- Anchors the fixed end of the air cylinder that swings one row of needles in a sack gripper.
- Datum: the frame deck's underside, and the gripper's middle line.
- Two 40 mm square tubes run under the 6 mm deck, with their inner faces 140 mm either side of the middle.
- The cylinder's pivot lies 140 mm from the middle and 67 mm below the deck. From there it pushes, nearly level, towards a lever under the other tube.
- The cylinder's fork is 12 mm wide inside and takes a 12 mm pin. It needs a 12 x 14 x 10 plain bush.
- Force: 50 mm bore at 8 bar, 1.57 kN.
- Product dust, no regular greasing. 80 a year.

The cylinder pushes from under one tube against a shaft hung from the other, so it tries to spread the two. I close that loop with one plate that runs from tube to tube under the deck and grows an eye at one end.

It is 10 mm 304 plate, laser-cut. The rib is 280 mm long and 30 mm deep, and also stiffens the thin deck. At the eye it is notched round the tube, so it can be welded to the tube's side and its underside.

The force acts 27 mm below the tube and bends the lug with 1.57 kN x 27 mm = 42 N m. The lug is about 52 mm wide there, so it sees 9 MPa.

Ten millimetres leaves 1 mm at each side in the fork and matches the bush, which carries 13 MPa. Its 14 mm bore is reamed after welding.

The part in CadQuery (millimetres):

```python
"""Cylinder hanger. A rib from tube to tube under the deck, with the cylinder's eye.

Drawn upside down: y runs down from the deck's underside, and x from the gripper's middle line toward the eye.
"""

import math
import cadquery as cq

LEAD_IN = 0.5


def polar(radius, degrees):
    return radius * math.cos(math.radians(degrees)), radius * math.sin(math.radians(degrees))


frame_tube = 40
frame_top = 1632
needle_y = 160
needle_pitch = 105
lever_x = 1.5 * needle_pitch
eye_t = 10
eye_r = 12
eye_bore = 14
grip_pivot = cq.Vector(lever_x, -140, 1565)
hanger_rib = 30


def seated(body, plane, d):
    """Bores for bearings, bushes, seals and pilots, with a lead-in."""
    return body.copyWorkplane(cq.Workplane(plane)).cskHole(d, d + 2 * LEAD_IN, 90)


def eye_outline(plane, base, height, r):
    """A lug that stands on the x axis and ends round its hole."""
    lean = math.degrees(math.atan2(base / 2, height) - math.asin(r / math.hypot(base / 2, height)))
    x, y = polar(r, lean)
    return (
        cq.Workplane(plane)
        .moveTo(-base / 2, 0)
        .lineTo(base / 2, 0)
        .lineTo(x, height + y)
        .threePointArc((0, height + r), (-x, height + y))
        .close()
    )


drop = frame_top - grip_pivot.z
rib = (
    cq.Workplane("XY")
    .center(0, hanger_rib / 2)
    .rect(2 * needle_y - frame_tube, hanger_rib)
    .extrude(eye_t / 2, both=True)
)
lug = eye_outline(cq.Plane((-grip_pivot.y, 0, 0)), 90, drop, eye_r).extrude(eye_t / 2, both=True)
tube = (
    cq.Workplane("XY")
    .box(2 * frame_tube, frame_tube, 2 * eye_t, centered=(False, False, True))
    .translate((needle_y - frame_tube / 2, 0, 0))
)
part = rib.union(lug).cut(tube)

result = seated(part, cq.Plane((-grip_pivot.y, drop, eye_t / 2)), eye_bore)
```
